- Closes the back of a telescope tube and carries the main mirror's support, which the owner tilts by hand screws.
- Datum: the tube's rear end plane. The tube is 0.76 mm steel, 235 mm outside, 233.5 mm bore, with six 4.5 mm holes 10 mm ahead of the datum, at 15° and every 60° on.
- The support's back is 3 mm ahead of the datum. On radius lines at 45°, 165° and 285°, 95 mm out, an M5 screw pulls it from 11 mm to one side, clockwise as seen from the tube's front, and an M4 screw pushes it from 11 mm to the other.
- Round each M5 screw is a spring, 14.5 mm across and 14 mm long as fitted, pushing with about 30 N.
- The screws' heads reach up to 21 mm behind the datum. The tube, about 100 N, is also stood on this end.
- Mirror and support weigh 2.7 kg; air must reach them.
- Dew; 3,000 needed yearly.

One piece has to fit the tube, hold six screws and serve as a foot, so I cast it in aluminium A380, machine the fits and paint it.

A spigot 18 mm long is turned to 233 mm and chamfered to enter the bore. Six bosses thicken its wall to about 7 mm for M4 threads under the tube's holes. Outside, a collar of 241 mm covers the sheet's edge and runs back 25 mm, so the tube stands on it with the screw heads at least 4 mm off the floor.

The springs need a seat 14 mm behind the support, which puts a 3 mm floor 11 mm behind the datum. The M5 screws pass through it in 5.5 mm holes. The M4 screws are threaded in it, and small bosses there raise the thread's length to 6.5 mm. The floor is open inside 165 mm to let air through.

CAD program (OpenSCAD, mm):

```openscad
// Rear ring.

$fn = 96;
RING_FN = 240;  // facets of the large turned faces
eps = 0.01;

RING_R = 120.5;
SPIGOT_R = 116.5;
REAR_BAND = 25;
RING_TURN = 15;
REAR_SPIGOT = 18;
REAR_SCREW = 10;
LEAD_IN = 0.8;
DISH = 11;
DISH_T = 3;
CELL_TURN = 45;
ADJUSTER = [95, -11];
LOCK = [95, 11];

PAD = [6, 11];
PAD_CORNER = 1.5;
PAD_TAPER = 2;

module around(count, first = 0) {
    for (k = [0 : count - 1])
        rotate(first + k * 360 / count) children();
}

function unit(v) = v / norm(v);
function xy(p) = [p[0], p[1]];

// Arc of the given radius in corner c, from the side of a to the side of b.
function corner_arc(a, c, b, radius, steps = 6) =
    let (
        u = unit(a - c),
        v = unit(b - c),
        m = unit(u + v),
        half = acos(u * v) / 2,
        centre = c + m * radius / sin(half),
        middle = atan2(-m[1], -m[0]),
        sweep = sign(cross(-m, u)) * (90 - half)
    )
    [for (i = [0 : steps])
        let (angle = middle + sweep * (1 - 2 * i / steps))
        centre + radius * [cos(angle), sin(angle)]];

// Points are [r, depth, corner radius]; a radius of 0 leaves the corner sharp.
function round_corners(points) =
    let (n = len(points))
    [for (i = [0 : n - 1])
        let (p = points[i])
        each p[2] == 0
            ? [xy(p)]
            : corner_arc(xy(points[(i + n - 1) % n]), xy(p), xy(points[(i + 1) % n]), p[2])];

// The section of an end ring from the spigot's tip round the outside to the collar's root; the spigot is turned to fit.
function ring_rim(band, spigot) = [
    [113.6, -spigot, 0],
    [SPIGOT_R - LEAD_IN, -spigot, 0],
    [SPIGOT_R, LEAD_IN - spigot, 0],
    [SPIGOT_R, 0, 0],
    [RING_R, 0, 0],
    [RING_R - 0.45, band, 1.4],
    [117, band, 1.4],
    [116.25, 3, 0.8]
];

dish = [
    [111.6, 3, 0.8],
    [111.1, DISH + DISH_T, 0],
    [82.5, DISH + DISH_T, 0],
    [82.7, DISH, 0],
    [108, DISH, 0.8],
    [108.5, 0, 0],
    [112.9, 0, 0.8]
];

module profile() {
    mirror([0, 1])
        polygon(round_corners(concat(ring_rim(REAR_BAND, REAR_SPIGOT), dish)));
}

// screw pads inside the spigot, 6 x 11 with 1.5 corners
module pad() {
    hull()
        for (x = [-1, 1], y = [-1, 1])
            translate([x * (PAD[0] / 2 - PAD_CORNER), y * (PAD[1] / 2 - PAD_CORNER), -eps])
                cylinder(h = REAR_SPIGOT + eps,
                         r1 = PAD_CORNER,
                         r2 = PAD_CORNER - REAR_SPIGOT * tan(PAD_TAPER));
}

// bosses for the lock screws
module boss() {
    translate([LOCK[0], LOCK[1], -DISH - eps])
        cylinder(h = 3.5 + eps, r1 = 5, r2 = 4.7);
}

// M4 radial screws, adjuster holes and M4 lock screws, all right through
module screw() {
    translate([SPIGOT_R - 9, 0, REAR_SCREW])
        rotate([0, 90, 0])
            cylinder(h = 9 + 1, d = 4);
}

module adjuster() {
    translate([ADJUSTER[0], ADJUSTER[1], -DISH - DISH_T - 1])
        cylinder(h = 4 + 1, d = 5.5);
}

module lock() {
    translate([LOCK[0], LOCK[1], -DISH - DISH_T - 1])
        cylinder(h = 8 + 1, d = 4);
}

difference() {
    union() {
        rotate_extrude($fn = RING_FN) profile();
        around(6, RING_TURN) translate([112.3, 0, 0]) pad();
        around(3, CELL_TURN) boss();
    }
    around(6, RING_TURN) screw();
    around(3, CELL_TURN) adjuster();
    around(3, CELL_TURN) lock();
}
```
